This part is the top platform of a small indoor tracked robot, and the only thing that joins its four track units. Measured from its centre, x lengthwise, the units' side plates have their outer faces at y = ±120 mm, and M3 screws hold them at x = ±101 and ±223, y = ±112.5. The tracks can come up to its level from y = ±126.6 outward, and end at x = ±294. A controller board needs M3 holes at x = -13 and 62, y = ±37. Two 5 mm sleeved leads, side by side on the centreline, must pass up through it near x = 175 and down again near x = 101; either end may be the front. It carries 4 kg spread out, and bends lengthwise with up to 3.5 N m. Students bolt their own equipment on with M3 screws. It may weigh 1 kg, and 500 are needed a year.

The 1 kg limit settles the metal: a 486 x 240 x 2.5 mm plate weighs 0.8 kg in aluminium and 2.2 kg in steel. I take 6061-T6, laser cut and clear anodised, because 500 a year with this many holes does not call for a die.

The width of 240 mm brings the edges flush with the side plates and leaves 6.6 mm to the tracks. Six columns of 3.4 mm holes at each end take the unit screws in their outer row and leave the rest for students, along with 3.5 mm slots. Between the outer unit screws, the weakest line is at x = 101, where holes and slots leave 122 mm of metal: 3.5 N m gives 27 MPa there.

The cable holes are 13 mm, for two sleeves that take up 10 mm together. Their edges are chamfered 0.4 mm on both faces, since the leads bend over them. The corners are cut off by 7 mm.

The part in build123d (millimetres):

```python
"""Deck."""

from build123d import *

M3_HOLE = 3.4
PLATE_Y = 120
DECK_L, DECK_W, DECK_T, DECK_CORNER = 486, 2 * PLATE_Y, 2.5, 7
DECK_COLUMNS = [223, 194, 165, 130, 101, 72]
DECK_ROW, DECK_ROW_PITCH, DECK_ROWS = 112.5, 11.5, 5
DECK_QUADS = [(DECK_COLUMNS[1], 19), (DECK_COLUMNS[1], 42.5), (156, 19), (156, 50.5), (DECK_COLUMNS[4], 19), (87, 39), (29, 39)]
DECK_BOARD_X, DECK_BOARD_Y = [-13, 62], 37
DECK_SLOT_W = 3.5
END_SLOT_X, END_SLOT_L = 232, 126
SHORT_SLOT_X, SHORT_SLOT_Y, SHORT_SLOT_L = DECK_COLUMNS[3:5], 41.5, 32
CABLE_HOLE_X, CABLE_HOLE_D, CABLE_HOLE_CHAMFER = [175, DECK_COLUMNS[4]], 13, 0.4


def four_ways(x, y):
    return [(sx * x, sy * y) for sx in (1, -1) for sy in (1, -1)]


def deck_holes():
    field = [(x, DECK_ROW - k * DECK_ROW_PITCH) for x in DECK_COLUMNS for k in range(DECK_ROWS)]
    board = [(x, side * DECK_BOARD_Y) for x in DECK_BOARD_X for side in (1, -1)]
    return [p for x, y in field + DECK_QUADS for p in four_ways(x, y)] + board


with BuildPart() as deck:
    with BuildSketch() as blank:
        Rectangle(DECK_L, DECK_W)
        chamfer(blank.vertices(), DECK_CORNER)
        with Locations(*deck_holes()):
            Circle(M3_HOLE / 2, mode=Mode.SUBTRACT)
        with Locations(*[(end * x, 0) for x in CABLE_HOLE_X for end in (1, -1)]):
            Circle(CABLE_HOLE_D / 2, mode=Mode.SUBTRACT)
        with Locations((END_SLOT_X, 0), (-END_SLOT_X, 0)):
            SlotOverall(END_SLOT_L, DECK_SLOT_W, rotation=90, mode=Mode.SUBTRACT)
        with Locations(*[p for x in SHORT_SLOT_X for p in four_ways(x, SHORT_SLOT_Y)]):
            SlotOverall(SHORT_SLOT_L, DECK_SLOT_W, rotation=90, mode=Mode.SUBTRACT)
    extrude(amount=DECK_T)
    chamfer(deck.edges().filter_by(GeomType.CIRCLE).filter_by(lambda e: e.radius > DECK_SLOT_W), CABLE_HOLE_CHAMFER)

result = deck.part
```
